This piece hangs a camera ball under its pan motor and lets it tilt. Coordinates are from the ball's centre: x across, z up. The ball has 72 mm radius with flat sides at x = ±46; with its camera it weighs about 0.7 kg.

- Pan motor: face at z = 88, four M3 threads on a 30 mm circle. A 7.5 mm slip-ring rotor comes down its middle.
- Tilt motor: its case faces x = 47, four M3 threads on a 20 mm circle, with leads through its 7 mm middle.
- Opposite: a bearing stub, flange seat at x = −54, neck 23 mm, three 2.9 mm tapping screws at 15.5 mm radius.
- Tilt stop: a 2.9 × 13 screw, 23 mm from the tilt axis, down and aft at 45°, enters a groove in the ball's side from x = −54.
- Covers: one closes each side, seated at x = ±64, with two 2.9 mm tapping screws 24 mm fore and aft of the tilt axis.

Thin leads run from the slip ring to both sides, protected from spray. Tilt torque peaks at 0.15 N m. 60 a year.

Leads have to pass from the top to both sides under cover, so I make the yoke a hollow arch. Its curved inner passage would be awkward to machine, and 60 a year is few for a mould, so it is printed in PA12 powder.

The arch is 40 mm wide, with 74.5 mm inner radius, 2.5 mm off the ball. The passage inside is 10 × 6.5 mm, and the slip ring's bore opens into it.

Both cheeks start at x = ±47, 1 mm off the ball's flats, and are 4 mm thick where the tilt motor is screwed on. Outside they continue the ball's spherical shape and are hollow, with open mouths for reaching screws and leads; each has two bosses for a cover.

On the stub's side a pad builds the cheek out to x = −54, and a small boss takes the stop screw. Peak tilt torque puts 0.15 / 0.023 = 6.5 N on that screw.

CAD program (CadQuery, mm):

```python
"""Gimbal yoke."""

import math
import cadquery as cq

BOND = 0.1  # a bonded or clamped seat is so much wider than what it takes
CLEAR = {3: 3.4, 6: 6.6}
PILOT = {2.9: 2.2}  # for screws that form their own thread
TAIL_BOSS_D = 8
BALL_R = 72
BALL_WALL = 2.5
SMALL_MOTOR = (35, 14, 7, 10, 7)  # diameter, height, height of the case, radius of the screws, bore
PAN_MOTOR = (46, 23, 10, 15, 13)
ROLL_FLOOR = 4
CHEEK_IN, CHEEK_OUT, CHEEK_END, CHEEK_MOUTH_D = 47, 51, 64, 58
ARCH_IN, ARCH_OUT, ARCH_W, ARCH_X, ARCH_FOOT, YOKE_TOP, YOKE_BOSS_D = 74.5, 86, 40, 62, 28, 88, 48
TUNNEL_W = 10
TUNNEL_WALL = 2.5
CAP_SCREW_Y = 24
STUB_NECK_D = 23
STUB_FLANGE = (38, 2.5)
STUB_SCREW_R = 15.5
STUB_SEAT = 54
TILT_STOP_R = 23
TILT_STOP_ANGLE = 225
TILT_STOP_D = 2.9
SLIP_RING = (12.5, 22, 24, 2.5, 7.5)  # diameter, length, flange, its thickness, rotor
CENTER = [(0, 0)]


def polar(r, angle):
    a = math.radians(angle)
    return (r * math.cos(a), r * math.sin(a))


def circle_of(r, count=4, start=45):
    return [polar(r, start + 360 / count * k) for k in range(count)]


def rods(plane, offset, points, d, length):
    """Round bosses or holes that start on a plane; a negative length runs against its normal."""
    return cq.Workplane(plane).workplane(offset=offset).pushPoints(points).circle(d / 2).extrude(length)


SMALL_SCREWS, PAN_SCREWS = circle_of(SMALL_MOTOR[3]), circle_of(PAN_MOTOR[3])
STUB_SCREWS = circle_of(STUB_SCREW_R, 3, 270)
CAP_SCREWS = [(-CAP_SCREW_Y, 0), (CAP_SCREW_Y, 0)]
TILT_STOP = [polar(TILT_STOP_R, TILT_STOP_ANGLE)]


def ball_zone(r, x0, x1):
    """A slice of a sphere between two planes across x."""
    xm = (x0 + x1) / 2
    return (
        cq.Workplane("XZ")
        .moveTo(x0, 0)
        .lineTo(x0, -math.sqrt(r**2 - x0**2))
        .threePointArc((xm, -math.sqrt(r**2 - xm**2)), (x1, -math.sqrt(r**2 - x1**2)))
        .lineTo(x1, 0)
        .close()
        .revolve(360, (0, 0), (1, 0))
    )


def arch(inner, outer, x0, x1, foot, width):
    """A band over the ball that runs down into both cheeks."""
    z0, z1 = math.sqrt(inner**2 - x0**2), math.sqrt(outer**2 - x1**2)
    return (
        cq.Workplane("XZ")
        .moveTo(x0, foot)
        .lineTo(x1, foot)
        .lineTo(x1, z1)
        .threePointArc((0, outer), (-x1, z1))
        .lineTo(-x1, foot)
        .lineTo(-x0, foot)
        .lineTo(-x0, z0)
        .threePointArc((0, inner), (x0, z0))
        .close()
        .extrude(width / 2, both=True)
    )


def make_gimbal_yoke():
    yoke = arch(ARCH_IN, ARCH_OUT, CHEEK_IN, ARCH_X, ARCH_FOOT, ARCH_W).union(
        rods("XY", ARCH_IN + 1, CENTER, YOKE_BOSS_D, YOKE_TOP - ARCH_IN - 1)
    )
    for s in (-1, 1):
        yoke = (
            yoke.union(ball_zone(BALL_R, s * CHEEK_IN, s * CHEEK_END))
            .cut(ball_zone(BALL_R - BALL_WALL, s * CHEEK_OUT, s * (CHEEK_END - BALL_WALL)))
            .cut(rods("YZ", s * CHEEK_OUT, CENTER, CHEEK_MOUTH_D, s * BALL_R))
            .union(rods("YZ", s * CHEEK_OUT, CAP_SCREWS, TAIL_BOSS_D, s * (CHEEK_END - CHEEK_OUT)))
            .cut(rods("YZ", s * CHEEK_END, CAP_SCREWS, PILOT[2.9], -s * (CHEEK_END - CHEEK_OUT - 2)))
        )
    tunnel = arch(
        ARCH_IN + TUNNEL_WALL, ARCH_OUT - TUNNEL_WALL, CHEEK_OUT, ARCH_X - TUNNEL_WALL, ARCH_FOOT, TUNNEL_W
    )
    return (
        yoke.cut(tunnel)
        .cut(rods("XY", YOKE_TOP, CENTER, SLIP_RING[4] + BOND, -(YOKE_TOP - ARCH_IN - TUNNEL_WALL - 1)))
        .cut(rods("XY", YOKE_TOP, PAN_SCREWS, CLEAR[3], -YOKE_TOP))
        .cut(rods("XY", YOKE_TOP - ROLL_FLOOR, PAN_SCREWS, CLEAR[6], -YOKE_TOP))
        .cut(rods("YZ", CHEEK_OUT, SMALL_SCREWS, CLEAR[3], -CHEEK_OUT))
        .cut(rods("YZ", CHEEK_OUT, CENTER, SMALL_MOTOR[4], -CHEEK_OUT))
        .union(rods("YZ", -STUB_SEAT, CENTER, STUB_FLANGE[0] + 1, STUB_SEAT - CHEEK_OUT))
        .cut(rods("YZ", -STUB_SEAT, CENTER, STUB_NECK_D + 2 * BOND, STUB_SEAT))
        .cut(rods("YZ", -STUB_SEAT, STUB_SCREWS, PILOT[2.9], STUB_SEAT))
        .union(rods("YZ", -STUB_SEAT, TILT_STOP, TAIL_BOSS_D, STUB_SEAT - CHEEK_OUT))
        .cut(rods("YZ", -STUB_SEAT, TILT_STOP, PILOT[TILT_STOP_D], STUB_SEAT))
    )


result = make_gimbal_yoke()
```
